Through a window in a climbing robot's back the operator lays a wet 6 mm rope round the drive, and this hatch then closes the window by hand and keeps a slack rope on its pulleys; 30 are needed a year. From the drive sheave's axis, with x across, y up and depth from the inner face of the 2 mm back, the window follows a band round circles of 37 mm radius at (0, 0) and 7 mm radius at (3, -49), (110, -49), (110, 4) and (76, 32), and behind it a 2 mm rim leaves an opening 2 mm smaller all round, with M3 inserts in 9 mm bosses at (30, 32) and (104, 6). An 8 mm drain hole at (40, -57), 7.2 mm in the rim, breaks into the lower edge of both and has to stay open. Two 38 mm pulleys turn at (56, ±23), 12.5 to 23.5 mm deep, with the rope in their facing sides, and an 8 mm rod may lie across the outside of the back at y = -14.

Since a rod may lie across the back, the lid has to be flush. It is 2 mm thick like the sheet, fits the window with a 0.4 mm gap and rests on the inner rim by 1.6 mm all round, except at the drain, whose lower 5 mm it leaves open. A lip 3 mm high centres it in the rim's opening and stiffens it, and is cut away round the two screw bosses. Two 3.4 mm holes take thumb screws.

The pulleys' rims are 8 mm apart. A rib 5 mm thick stands between them and reaches 22 mm deep, beyond the middle of both grooves. The 1.5 mm left on each side is far less than the 6 mm rope, so a slack rope can't climb out. The rib's end is chamfered to find its way in.

Printed in PA12, lid, lip and rib are one piece without a tool, and water doesn't corrode it.

CAD program (CadQuery, mm):

```python
"""Rope hatch. Flush in the back, where the support rod may lie; the rib stands between the pulleys and keeps a slack rope in both."""

import math
import cadquery as cq

CLEAR = {2.5: 2.9, 3: 3.4, 4: 4.5, 5: 5.5, 6: 6.6}
SHEET = 2
PANEL_GAP = 0.4
SHEAVE_X = -72
PULLEY_PITCH_D = 32
PULLEYS = [(-SHEAVE_X - PULLEY_PITCH_D / 2, s * 23) for s in (1, -1)]
CHAMBER = [(0, 0, 42), (3, -49, 12), (110, -49, 12), (110, 4, 12), (76, 32, 12)]  # its inner wall runs round these circles
WINDOW_RIM = 5
HATCH_SEAT = 2
HATCH_SCREWS, HATCH_BOSS, KEEPER = [(30, 32), (104, 6)], (9, 8), (10, 5, 22)


def polar(radius, degrees):
    return cq.Vector(radius * math.cos(math.radians(degrees)), radius * math.sin(math.radians(degrees)))


def belted(*circles):
    """The outline that a belt takes round circles (x, y, radius), listed anticlockwise."""
    runs = []
    for (x0, y0, r0), (x1, y1, r1) in zip(circles, circles[1:] + circles[:1]):
        normal = math.degrees(math.atan2(y1 - y0, x1 - x0) - math.acos((r0 - r1) / math.hypot(x1 - x0, y1 - y0)))
        runs.append((cq.Vector(x0, y0) + polar(r0, normal), cq.Vector(x1, y1) + polar(r1, normal)))
    outline = cq.Workplane("XY").moveTo(runs[0][0].x, runs[0][0].y)
    for (_, end), (following, _) in zip(runs, runs[1:] + runs[:1]):
        outline = outline.lineTo(end.x, end.y).tangentArcPoint(following, relative=False)
    return outline.close()


def chamber(grow):
    """The outline of the rope's chamber, in the drive's frame, so much outside its inner wall."""
    return belted(*[(x, y, r + grow) for x, y, r in CHAMBER])


lid, lip, hollow = (chamber(-WINDOW_RIM - PANEL_GAP - inset) for inset in (0, HATCH_SEAT, HATCH_SEAT + 2))
rim = (
    lip.extrude(3)
    .cut(hollow.extrude(3))
    .cut(cq.Workplane("XY").pushPoints(HATCH_SCREWS).circle(HATCH_BOSS[0] / 2 + 1).extrude(3))
)
keeper = (
    cq.Workplane("XY")
    .center(PULLEYS[0][0], 0)
    .slot2D(*KEEPER[:2])
    .extrude(KEEPER[2])
    .faces(">Z")
    .edges()
    .chamfer(1)
)
hatch = (
    lid.extrude(-SHEET)
    .union(rim)
    .union(keeper)
    .copyWorkplane(cq.Workplane("XY"))
    .pushPoints(HATCH_SCREWS)
    .hole(CLEAR[3])
)

result = hatch
```
